Please design the lower housing of a clip-on current transformer; 50,000 a year, V-0, indoor air up to 40 °C. Datum: centre of its underside, x across the cable, z up.

- A U-shaped core, 40.9 wide and 13.5 deep, stands in it with its yoke's underside at z 10.4 and outer corners of radius 8.2. Its coil is 26 long and 31 deep and reaches down to z 2.
- Liquid resin is poured to z 31.5.
- A lid of 43.1 x 33.6 rests at z 38.3.
- A 24 mm cable runs along y, centred at z 46.6, and is tied down with 2.5 mm ties.
- The cover turns on a 2 x 14 pin at x 26, z 40.3; its knuckle is 10.1 wide. The pin must stay in.
- The cover's latch has a slot 8.2 wide, with its lower edge at z 36.1 and inner face at x -23.8.
- Two 3.2 mm leads leave at the back at x ±12, z 28.5, in grommets with a 3 mm bore, 5 mm neck and 1.5 mm groove.

Latch and hinge each carry 10 N.

The base is a resin-tight cup that also carries latch, hinge and ties, so I mould it in one piece in polycarbonate V-0, parted at the rim, with 1° of draft on the cup and 0.5° on hooks, cheeks, ribs and prongs. One slide forms the catch, another the pin and lead holes.

The wall is 1.5 mm and steps to 1 mm at z 38.3, which gives the lid its ledge. Four ribs, hollowed to the core's corners, carry the core; four prongs centre it with 0.3 mm of play on each side. Scallops of radius 12.2 clear the cable. Below them, hooks open downward with a throat 2.6 mm wide for the ties.

The catch is 7.6 mm wide and overlaps the latch by 1 mm, with a ramp on top. A small eye stands over it.

The hinge cheeks are 2.5 mm thick and 10.5 mm apart. The 2.1 mm pin hole is blind at the front; at the back a collar is heat-staked over the pin. The grommet holes are 4.8 mm, so they squeeze the 5 mm necks tight against the resin.

The part in FreeCAD (millimetres):

```python
"""Base."""

import math
import FreeCAD as App
import Part
from FreeCAD import Vector

WIDTH = 45.5
RIM_Z = 40.3
POLE_Z = 40.6
WINDOW_R, WINDOW_Z = 12.2, 46.6  # clears a 24 mm cable
DRAFT, FINE_DRAFT = 1, 0.5
PLAY = 0.2
BASE_DEPTH, BASE_CORNER, BASE_EDGE = 36, 4.5, 0.6
BASE_WALL, RIM_WALL = 1.5, 1  # the step between them carries the lid, here called saddle
HOOK_W, HOOK_H, HOOK_SPAN, HOOK_Z, HOOK_CORNER = 6.2, 4.5, 43.2, 30.4, 1
HOOK_LIP, HOOK_THROAT = 1.1, 1.8  # room for a 2.5 mm cable tie
CRADLE_X, CRADLE_Y, CRADLE_L, CRADLE_T = 16, 4, 4, 1.25  # ribs under the core
PRONG_X, PRONG_W, PRONG_Z, PRONG_LEAD = 17.5, 3, 16, 1  # prongs at its sides
CATCH_W = 7.6
CATCH_Z = 36.1
CATCH_X = -24.8
CATCH_RAMP = 0.4
CATCH_LEAD = 0.7
NOTCH_R = 1.3
EYE_X, EYE_Z, EYE_R, EYE_BORE_R, EYE_T = -23.3, 39.7, 2, 1, 0.7
CHEEK_X, CHEEK_R, CHEEK_SPAN, CHEEK_T, CHEEK_DROP = 25.6, 2.5, 15.5, 2.5, 7.3
HINGE_X = 26  # outboard in the cheeks, so that the open cover doesn't lever on them
PIN_D, PIN_L, PIN_PLAY = 2, 14, 0.1  # plain ISO 2338 pin, a slip fit that leaves the cheeks unstressed
COLLAR_D, COLLAR_H, STAKE_H = 3.4, 0.65, 0.25  # a collar on the rear cheek is heat-staked over its end
PIN_Y = RIM_WALL - CHEEK_SPAN / 2
SADDLE_Z = 39.5
SADDLE_T = 1.2
SEAT_Z = SADDLE_Z - SADDLE_T
CORE_GAP, CORE_DEPTH = 28.5, 13.5
CORE_BUILD, CORE_R = 6.2, 2  # the case has room for one more wrap and for spring-out of the legs
YOKE_Z = 13.5
CORE_W, CORE_FOOT_Z = CORE_GAP + 2 * CORE_BUILD, YOKE_Z - CORE_BUILD / 2
POST_Y = 12.5
LEAD_X = 12
LEAD_Z = 28.5
GROMMET_HOLE = 4.8  # hole and lead squeeze the neck by a fifth

X, Y, Z = Vector(1, 0, 0), Vector(0, 1, 0), Vector(0, 0, 1)


def slope(degrees):
    return math.tan(math.radians(degrees))


def edges_at(shape, z):
    """The edges whose centres lie at height z."""
    return [e for e in shape.Edges if abs(e.CenterOfMass.z - z) < 0.01]


def drafted_block(width, depth, height, draft):
    """A block centred on the origin that narrows away from z = 0; a negative height goes down."""
    x, y, h = width / 2, depth / 2, abs(height)
    inset = h * slope(draft)
    block = Part.makeWedge(-x, 0, -y, inset - y, inset - x, x, h, y, y - inset, x - inset)
    return block.rotated(Vector(0, 0, 0), X, 90 if height > 0 else -90)


def rounded_rectangle(width, depth, radius, z):
    x, y = width / 2 - radius, depth / 2 - radius
    centres = ((x, y), (-x, y), (-x, -y), (x, -y))
    arcs = [Part.makeCircle(radius, Vector(cx, cy, z), Z, 90 * i, 90 * i + 90)
            for i, (cx, cy) in enumerate(centres)]
    edges = []
    for i, arc in enumerate(arcs):
        following = arcs[(i + 1) % 4]
        edges += [arc, Part.makeLine(arc.Vertexes[-1].Point, following.Vertexes[0].Point)]
    return Part.Wire(edges)


def base_outline(z, inset):
    """Width, depth and corner radius of the base at height z, so far inside its skin."""
    inset += (RIM_Z - z) * slope(DRAFT)
    return WIDTH - 2 * inset, BASE_DEPTH - 2 * inset, BASE_CORNER - inset


def base_block(floor, inset):
    """The base from floor to rim as a solid block, so far inside its skin."""
    sections = [rounded_rectangle(*base_outline(z, inset), z) for z in (floor, RIM_Z)]
    return Part.makeLoft(sections, True, True)


def base_room():
    room = base_block(BASE_WALL, BASE_WALL)
    room = room.makeFillet(BASE_WALL / 3, edges_at(room, BASE_WALL))
    return room.fuse(base_block(SEAT_Z, RIM_WALL)).removeSplitter()


def lead_ways(d):
    """Two round ways, from inside the cup out through the back wall."""
    return [Part.makeCylinder(d / 2, POST_Y + BASE_DEPTH, Vector(x, -POST_Y, LEAD_Z), Y)
            for x in (-LEAD_X, LEAD_X)]


def core_half(height):
    """A U cut from the wound ring; its pole faces lie at z = 0."""
    outer = rounded_rectangle(CORE_W, 2 * height, CORE_R + CORE_BUILD, -CORE_DEPTH / 2)
    inner = rounded_rectangle(CORE_GAP, 2 * (height - CORE_BUILD), CORE_R, -CORE_DEPTH / 2)
    depth = Vector(0, 0, CORE_DEPTH)
    ring = Part.Face(outer).extrude(depth).cut(Part.Face(inner).extrude(depth))
    ring = ring.rotated(Vector(0, 0, 0), X, 90)
    upper = Part.makeBox(2 * CORE_W, 2 * CORE_DEPTH, 2 * height, Vector(-CORE_W, -CORE_DEPTH, 0))
    return ring.cut(upper)


def make_lower_core():
    return core_half(POLE_Z - CORE_FOOT_Z)


staked = True  # as assembled; False gives the part as moulded, with the pin hole open at the back

hook = drafted_block(HOOK_W, HOOK_SPAN, -HOOK_H, FINE_DRAFT).translated(Vector(0, 0, HOOK_Z + HOOK_H))
hook = hook.makeFillet(HOOK_CORNER, [e for e in edges_at(hook, HOOK_Z) if e.Length > HOOK_W])
throat = drafted_block(2 * HOOK_W, HOOK_SPAN - 2 * HOOK_LIP, HOOK_THROAT, DRAFT)
hook = hook.cut(throat.translated(Vector(0, 0, HOOK_Z)))

# Hinge cheeks
cheek_y = (CHEEK_SPAN - CHEEK_T) / 2
cheeks = []
for y in (-cheek_y, cheek_y):
    cheek = drafted_block(3 * CHEEK_R, CHEEK_T, -CHEEK_DROP, FINE_DRAFT)
    cheek = cheek.translated(Vector(CHEEK_X - CHEEK_R / 2, y, RIM_Z))
    cheek = cheek.makeFillet(CHEEK_R, [e for e in edges_at(cheek, RIM_Z - CHEEK_DROP)
                                       if e.CenterOfMass.x > CHEEK_X])
    side = y - CHEEK_T / 2
    start = Vector(CHEEK_X - CHEEK_R, side, RIM_Z)
    end = Vector(CHEEK_X + CHEEK_R, side, RIM_Z)
    arc = Part.Arc(start, Vector(CHEEK_X, side, RIM_Z + CHEEK_R), end).toShape()
    top = Part.Face(Part.Wire([arc, Part.makeLine(end, start)])).extrude(Vector(0, CHEEK_T, 0))
    cheeks.append(cheek.fuse(top))

# Catch: a lead-in, a ramp, a notch in its underside and a small eye on top
root = RIM_WALL - WIDTH / 2
profile = [(root, CATCH_Z), (root, RIM_Z), (-WIDTH / 2, RIM_Z),
           (CATCH_X + CATCH_RAMP, RIM_Z - CATCH_LEAD), (CATCH_X, CATCH_Z), (root, CATCH_Z)]
catch = Part.Face(Part.makePolygon([Vector(x, -CATCH_W / 2, z) for x, z in profile]))
catch = catch.extrude(Vector(0, CATCH_W, 0))
catch = catch.cut(Part.makeCylinder(NOTCH_R, 4 * BASE_WALL,
                                    Vector(-WIDTH / 2 - 2 * BASE_WALL, 0, CATCH_Z), X))
eye_base = Vector(EYE_X - EYE_T, 0, EYE_Z)
eye = Part.makeCylinder(EYE_R, EYE_T, eye_base, X).cut(Part.makeCylinder(EYE_BORE_R, EYE_T, eye_base, X))
catch = catch.fuse(eye)

# Cup with a scallop in each long wall
cup = base_block(0, 0)
cup = cup.makeFillet(BASE_EDGE, edges_at(cup, 0))
base = cup.multiFuse([hook, catch] + cheeks).removeSplitter()
base = base.cut(base_room())
base = base.cut(Part.makeCylinder(WINDOW_R, 2 * HOOK_SPAN, Vector(0, -HOOK_SPAN, WINDOW_Z), Y))

# Cradle ribs, hollowed to the corners of the core, and prongs that centre it
core = make_lower_core().translated(Vector(0, 0, POLE_Z))
prong_y = (CORE_DEPTH + 2 * PLAY + PRONG_W) / 2
cradle = []
for i in (-1, 1):
    for j in (-1, 1):
        rib = drafted_block(CRADLE_L, CRADLE_T, PRONG_Z - BASE_WALL, FINE_DRAFT)
        rib = rib.translated(Vector(i * CRADLE_X, j * CRADLE_Y, BASE_WALL))
        cradle.append(rib.cut(core))
        prong = drafted_block(CRADLE_T, PRONG_W, PRONG_Z - BASE_WALL, FINE_DRAFT)
        prong = prong.translated(Vector(i * PRONG_X, j * prong_y, BASE_WALL))
        tips = [e for e in edges_at(prong, PRONG_Z) if e.Length < CRADLE_T]
        cradle.append(prong.makeChamfer(PRONG_LEAD, tips))

# Collar round the pin hole; staked, it plugs the hole's mouth
collar_h = STAKE_H if staked else COLLAR_H
collar = Part.makeCylinder(COLLAR_D / 2, 2 * collar_h,
                           Vector(HINGE_X, CHEEK_SPAN / 2 - collar_h, RIM_Z), Y)
base = base.multiFuse(cradle + [collar]).removeSplitter()

# Pin hole, blind in the front cheek, and grommet holes
pin_hole = Part.makeCylinder((PIN_D + PIN_PLAY) / 2, PIN_L + PIN_PLAY if staked else CHEEK_SPAN,
                             Vector(HINGE_X, PIN_Y, RIM_Z), Y)
base = base.cut(pin_hole)
for way in lead_ways(GROMMET_HOLE):
    base = base.cut(way)

result = base.removeSplitter()
Part.show(result)
```
